- Joins the end of a horizontal beam to a robot's leg, so that the beam can be unbolted.
- Datum: the middle of the beam's end.
- Beam: aluminium box section, 100 mm wide, 180 mm high, 3 mm wall, joined for good and square to this part.
- Leg: a flat face 117 mm wide between its rounded corners, with four M8 threads at ±40 mm across and ±115 mm up, in nuts whose heads stand 1.5 mm proud. Packing up to 4 mm thick goes between.
- M8 flange bolts, heads 18 mm across, go in from the beam's side.
- Worst load: a blocked wheel drags 961 N at the ground, 870 mm below. Taken wholly by this joint, that is 836 N m, bending the beam up or down.
- Rain and mud. 80 needed a year.

The bolts lie 25 mm above and below the beam, so the plate bends between bolt and weld. The moment pulls 836 / 0.23 = 3.6 kN on one pair of bolts. Over 25 mm that is 91 N m on a section 116 mm wide. At 8 mm thick it gives 73 MPa, against about 80 MPa yield for 5052 beside a weld; 6 mm would give 131 MPa.

It is laser-cut from 5052 plate, which welds well to the beam. The outline is 116 × 260 mm: as wide as the leg's flat face allows, and 15 mm past the bolt centres. The 9 mm holes leave the bolt heads 16 mm clear of the beam for weld and socket.

A 70 × 150 mm opening takes out metal inside the beam's outline, and leaves a 15 mm land under its walls.

CAD program (CadQuery, mm):

```python
"""Beam plate. The origin is the middle of its face toward the leg, y up; the beam's end meets the other face, at z = 8."""

import cadquery as cq


def both(*points):
    """Each point and its mirror image in x."""
    return [(side * x, y) for x, y in points for side in ((1, -1) if x else (1,))]


def four(x, y):
    return both((x, y), (x, -y))


CLEAR = {3: 3.4, 4: 4.5, 5: 5.5, 6: 6.6, 8: 9, 10: 11, 12: 13.5}  # clearance holes
BEAM_H = 180
BEAM_W = 100
BEAM_PLATE, BEAM_PLATE_T, BEAM_SCREWS = (116, 260), 8, four(40, 115)


def beam_end(thickness):
    window = (
        cq.Workplane("XY")
        .rect(BEAM_W - 30, BEAM_H - 30)
        .extrude(thickness)
        .edges("|Z")
        .fillet(12)
    )
    return (
        cq.Workplane("XY")
        .rect(*BEAM_PLATE)
        .extrude(thickness)
        .edges("|Z")
        .fillet(8)
        .cut(window)
        .faces(">Z")
        .workplane(origin=(0, 0, thickness))
        .pushPoints(BEAM_SCREWS)
        .hole(CLEAR[8])
    )


result = beam_end(BEAM_PLATE_T)
```
